In a transformer's frame, tubular clamps of mild steel pull on flat tie plates, and this part passes 12.5 kN from one to the other, square to its own axis. Taking the clamp's core-side face as zero, the near wall is 5 mm thick and has a 36 mm hole that opens at 45° to 42 mm at the face, and the inside of the unpierced far wall is 45 mm back; in front, an 8 mm steel plate with a 37 mm hole lies from 0.5 to 8.5 mm, and behind it an insulator has a 40 mm pocket whose floor is at 12 mm. The insulator must not be touched at its floor, the plate must lie flat against the clamp, and the yearly need is 6,000 for indoor use.

A short round bar, welded into the clamp, meets this. I turn it from S235, which welds readily to the tube, and paint it with the clamp.

At 35.6 mm in diameter it enters the 36 mm hole with 0.2 mm all round. The plate bears on it at 12,500 / (35.6 × 8) = 44 MPa. The plate's middle is only 4.5 mm from the clamp's face, so bending there is 12,500 × 4.5 / 4,430 = 13 MPa.

The length of 56 mm sets the position without a gauge: the pin stands on the far wall, 45 mm back, and so projects 11 mm. That carries it right through the plate and stops 1 mm short of the pocket's floor. The weld fills the flared mouth of the hole and can be dressed flush, so nothing holds the plate off.

Both ends have a 1 mm chamfer. The front one begins 10 mm out, beyond the plate, which therefore bears on the full diameter.

The model, in CadQuery:

```python
"""Tie pin. Stands on the clamp's far wall and is welded in the groove of the near one; the bead is dressed flush, under the tie plate."""

import cadquery as cq

PIN_D = 35.6
PIN_CHAMFER = 1
PIN_OUT = 11
CLAMP_D = 50
CLAMP_WALL = 5
PIN_L = CLAMP_D - CLAMP_WALL + PIN_OUT

result = (
    cq.Workplane("XY")
    .circle(PIN_D / 2)
    .extrude(-PIN_L)
    .edges("%CIRCLE")
    .chamfer(PIN_CHAMFER)
)
```
